In the base joint of a robot arm, a motor beside the axis drives a hollow reducer. This part takes the motor's torque to the reducer's input. The datum is the seat face of that input; heights run upward.

- Reducer input: face Ø69, pilot Ø47.97 × 4 high, six M4 threads 10 deep on a Ø61 circle.
- Motor pinion: 20 teeth, module 1.5, 20° pressure angle, axis 53.25 mm away, teeth from -1 to 14 mm.
- A ball bearing 50 × 65 × 7 in the housing steadies the part from 17.5 to 24.5 mm.
- A fixed tube Ø42 passes through the middle and must not be touched.
- The housing leaves Ø84 up to 17.5 mm.
- Peak torque at the pinion is 18 N m; this part turns at up to 1,130 rpm, in grease.
- 400 are needed each year.

The centre distance fixes the tooth count: 2 × 53.25 / 1.5 - 20 = 51. The peak tooth force is 18 N m / 15 mm = 1,200 N. On teeth 12 mm wide that bends the root with about 160 MPa, which suits case-hardened 16MnCr5. The blank is turned and drilled, the teeth are hobbed, and after hardening the Ø48 recess and the bearing's seat are ground.

A Ø48 recess, 4.5 deep, centres the gear on the pilot. Above it the bore is Ø43, 0.5 mm clear of the tube. Six Ø4.5 holes lie between hub and teeth, with 3.6 mm of steel left under the tooth roots.

The hub has a Ø52.5 shoulder at 17.5 mm, against which the bearing is pressed. The corner at the hub's foot is filled by 0.6 mm against quench cracks, and the screw heads still pass it.

The part in CadQuery (millimetres):

```python
"""J1 centre gear."""

import math
import cadquery as cq

CLEAR = {4: 4.5}  # ISO 273, medium
BEARING_GRIP = 0.012
EDGE = 0.5
J1_GEAR_BOLTS_D, J1_GEAR_BOLTS_COUNT, J1_GEAR_BOLTS_M = 61, 6, 4
MODULE, TEETH, SHIFT, TIP, END, BACKLASH = 1.5, 51, 0, 79.5, 12, 0.06
GEAR_Z = 251 + 47
GEAR_BEARING, GEAR_BEARING_Z = (50, 65, 7), 315.5  # 6810, the centre gear's outer bearing
GEAR_BEARING_TOP = GEAR_BEARING_Z + GEAR_BEARING[2] + 0.5
GEAR_JOURNAL = (GEAR_BEARING_Z - GEAR_Z, GEAR_BEARING_TOP - GEAR_Z)


def polar(r, angle):
    return r * math.cos(math.radians(angle)), r * math.sin(math.radians(angle))


def centre_gear_section(relief=0.6):
    """The corner at the foot of the hub is filled, against cracks in the quench."""
    tip, hub, journal = TIP / 2, 52.5 / 2, (GEAR_BEARING[0] + BEARING_GRIP) / 2
    recess, recess_top, bore = 48 / 2, 4.5, 43 / 2
    shoulder, top = GEAR_JOURNAL
    small = 0.4 * (hub - journal)
    return [
        (recess + EDGE, 0),
        (tip - EDGE, 0),
        (tip, EDGE),
        (tip, END - EDGE),
        (tip - EDGE, END),
        (hub + relief, END),
        (hub, END + relief),
        (hub, shoulder - small),
        (hub - small, shoulder),
        (journal, shoulder),
        (journal, top - EDGE),
        (journal - EDGE, top),
        (bore + EDGE, top),
        (bore, top - EDGE),
        (bore, recess_top + EDGE),
        (bore + EDGE, recess_top),
        (recess, recess_top),
        (recess, EDGE),
    ]


def tooth_gaps():
    """The gaps between involute teeth; a tooth lies on +x."""
    pressure, pitch_r = math.radians(20), MODULE * TEETH / 2
    base_r, root_r, top_r = pitch_r * math.cos(pressure), pitch_r + MODULE * (SHIFT - 1.25), TIP / 2 + 0.2
    thick = MODULE * (math.pi / 2 + 2 * SHIFT * math.tan(pressure)) - BACKLASH

    def flank(r, hand):
        roll = math.acos(min(base_r / r, 1))
        half_tooth = thick / (2 * pitch_r) + math.tan(pressure) - pressure - math.tan(roll) + roll
        return polar(r, hand * math.degrees(math.pi / TEETH - half_tooth))

    middle_r = (root_r + top_r) / 2
    gap = (
        cq.Workplane("XY")
        .moveTo(*flank(root_r, -1))
        .threePointArc(flank(middle_r, -1), flank(top_r, -1))
        .lineTo(*flank(top_r, 1))
        .threePointArc(flank(middle_r, 1), flank(root_r, 1))
        .close()
        .extrude(END)
        .val()
    )
    return cq.Workplane("XY").polarArray(0, 180 / TEETH, 360, TEETH).eachpoint(lambda loc: gap.moved(loc))


screw_holes = (
    cq.Workplane("XY")
    .polarArray(J1_GEAR_BOLTS_D / 2, 0, 360, J1_GEAR_BOLTS_COUNT)
    .circle(CLEAR[J1_GEAR_BOLTS_M] / 2)
    .extrude(END)
)

gear = (
    cq.Workplane("XZ")
    .polyline(centre_gear_section())
    .close()
    .revolve(360, (0, 0, 0), (0, 1, 0))
    .cut(tooth_gaps())
    .cut(screw_holes)
)

result = gear
```
